One end of a hoist drum sits on the reducer's shaft; the other needs a journal of its own. This part is that journal, and it also turns a limit switch that counts the drum's turns. Distances are from the drum's end face, outward.
- Drum: steel, with a 20 mm bore through it and a 6 mm keyway along the bore. The bore's edge has a 0.5 mm chamfer. The reducer's shaft leaves the first 36 mm inward free.
- Bearing: 17 × 35 × 10 mm, from 10 to 20 mm, its outer ring fixed in the frame.
- Switch: begins at 20 mm. Its shaft ends in a tongue just under 4 mm wide that reaches 4.5 mm inward on the axis.
- Load: up to the whole rope pull, 1,030 N in the proof test, turning at about 107 rpm.
- No drive torque passes here, only the switch's.
- Make 120 a year.

With no drive torque to pass, a press fit is enough and no key is needed. The shank is 24 mm long and 0.05 mm over the drum's 20 mm bore. It leaves 12 mm to the end of the reducer's shaft.

Outside the drum comes a collar, 10 mm long. It gives the bearing's inner ring a shoulder, and stops against the drum's end face. A plain 22 mm collar would hardly do that: its broken edge ends its flat face at 21.1 mm diameter, and the bore's chamfer opens to 21 mm, which leaves a seat only 0.06 mm wide that pressing in would crush. So the first 5 mm of the collar are 26 mm in diameter, for a seat 2 mm wide; the rest is 22 mm for the bearing. The journal is 17 mm by 10 mm, to a k6 fit, and ends flush with the bearing.

If the bearing took all the rope's pull, the shank would bend with 1,030 × 15 = 15 N m at the drum's face, about 20 MPa. C45 bar is ample. It is turned from both ends in a collet and zinc plated.

A slot 4 mm wide and 5 mm deep across the end takes the switch's tongue. It drives the switch, yet lets it be lifted off without touching the drum.

CAD program (FreeCAD, mm):

```python
"""Drum stub. Pressed into the drum; the slot in its end turns the limit switch."""

import FreeCAD as App
import Part
from FreeCAD import Vector

PRESS = 0.05
K6 = 0.01
DRUM_W = 56
DRUM_BORE = 20
STUB_L, STUB_COLLAR, TONGUE_W, TONGUE_L = 24, 22, 4, 5
FOOT_D, FOOT_L = 26, 5  # the collar's foot, which seats on the drum outside its bore's chamfer
DRUM_BEARING = (17, 35, 10)  # 6003
FRAME_GAP = 72
FRAME_T = 12
FRAME_OUT = FRAME_GAP / 2 + FRAME_T


def half_section(points, bevel=0.5):
    """The (radius, z) outline of a round piece, its square outer corners broken by bevel."""
    ring = [Vector(r, 0, z) for r, z in points]
    sense = sum(a.cross(b).y for a, b in zip(ring, ring[1:] + ring[:1]))
    outline = []
    for a, b, c in zip(ring[-1:] + ring[:-1], ring, ring[1:] + ring[:1]):
        before, after = (a - b).normalize(), (c - b).normalize()
        size = min(bevel, 0.45 * (a - b).Length, 0.45 * (c - b).Length)
        broken = size and b.x > 0 and abs(before.dot(after)) < 0.2 and after.cross(before).y * sense > 0
        outline += [b + before * size, b + after * size] if broken else [b]
    return Part.Face(Part.makePolygon(outline + outline[:1]))


STUB_REACH = FRAME_OUT - DRUM_W / 2

shank, journal, collar = (DRUM_BORE + PRESS) / 2, (DRUM_BEARING[0] + K6) / 2, STUB_REACH - DRUM_BEARING[2]
section = half_section([(0, -STUB_L), (shank, -STUB_L), (shank, 0), (FOOT_D / 2, 0), (FOOT_D / 2, FOOT_L), (STUB_COLLAR / 2, FOOT_L), (STUB_COLLAR / 2, collar), (journal, collar), (journal, STUB_REACH), (0, STUB_REACH)])
stub = section.revolve(Vector(0, 0, 0), Vector(0, 0, 1), 360)
slot = Part.makeBox(STUB_COLLAR, TONGUE_W, TONGUE_L, Vector(-STUB_COLLAR / 2, -TONGUE_W / 2, STUB_REACH - TONGUE_L))
stub = stub.cut(slot)

result = stub
Part.show(result)
```
